- Carries an emergency stop station where people work on a vehicle's upper deck.
- It stands on the flat steel top of a beam, 240 mm wide.
- Station: base 170 × 80 mm and 10 mm thick, held by two M10 bolts 130 mm apart on a level line.
- The button's centre must be 450 mm above the beam.
- Someone may stumble against it: allow 1 kN at button height, square to the face.
- Must be easy to see. Outdoors.
- Quantity: 80 a year.

The bracket is a post that must not bend when somebody falls against the button. The simplest form is a single upright plate, laser cut from S235 and welded to the beam along its foot.

The moment at the foot is 1 kN × 450 mm = 450 N·m. A section of 190 × 10 mm has a modulus of 3,167 mm³, so the stress is 142 MPa, below the 235 MPa yield. The width of 190 mm also leaves 10 mm of plate beyond each end of the station's base.

The two holes are tapped M10, so the station can be changed from the front with one spanner. The plate ends 60 mm above the button's centre, and its top corners are rounded to 20 mm because people pass close by. It is painted yellow.

CAD program (build123d, mm):

```python
"""Stop bracket. Y is the height above the ground: the beam's top lies at LEG_TOP, and the button's centre at DECK_STOP_Z."""

import functools
from typing import NamedTuple
from build123d import *

LEG_TOP = 9300
S235 = "mild steel S235"
YELLOW = "#f5bd0c paint"


def symmetric(half):
    """A whole outline from its +x half."""
    return [*half, *[(-p[0], *p[1:]) for p in reversed(half)]]


def grid(xs, ys):
    return [(x, y) for x in xs for y in ys]


def pair(v, about=0):
    return (about - v, about + v)


def outline(points):
    """A sketch through corners (x, y) or (x, y, radius)."""
    with BuildSketch() as sketch:
        Polygon(*[p[:2] for p in points], align=None)
        for x, y, r in (p for p in points if len(p) > 2 and p[2]):
            fillet(sketch.vertices().sort_by_distance((x, y, 0))[0], r)
    return sketch.sketch


def plate(t, corners, holes=None, windows=()):
    """A plate about the XY plane. holes: {diameter: centres}; windows: further outlines."""
    with BuildPart() as part:
        with BuildSketch():
            add(outline(corners))
            for window in windows:
                add(outline(window), mode=Mode.SUBTRACT)
            for d, centres in (holes or {}).items():
                with Locations(*centres):
                    Circle(d / 2, mode=Mode.SUBTRACT)
        extrude(amount=t / 2, both=True)
    return part.part


class Case(NamedTuple):
    """A bought unit in a sealed case, on a base plate with a lug at each end of its length."""
    l: float
    w: float
    h: float
    lug: float = 10

    @property
    def holes(self):
        return grid(pair(self.l / 2 + 20), pair(self.w / 2 - 25) if self.w > 300 else [0])


PIECES = {}


def listed(name, entry):
    PIECES[name] = entry
    return functools.cache


def made(name, material, finish, **more):
    return listed(name, {"folder": name.lower().replace(" ", "_"), "material": material, "finish": finish, **more})


STOP_BOX = Case(90, 80, 60)


def shifted(centres, x, y=0):
    return [(x + a, y + b) for a, b in centres]


DECK_STOP_Z = 9750


@made("Stop bracket", S235, YELLOW)
def make_stop_bracket():
    return plate(10, symmetric([(95, LEG_TOP), (95, DECK_STOP_Z + 60, 20)]), {10: shifted(STOP_BOX.holes, 0, DECK_STOP_Z)})


result = make_stop_bracket()
```
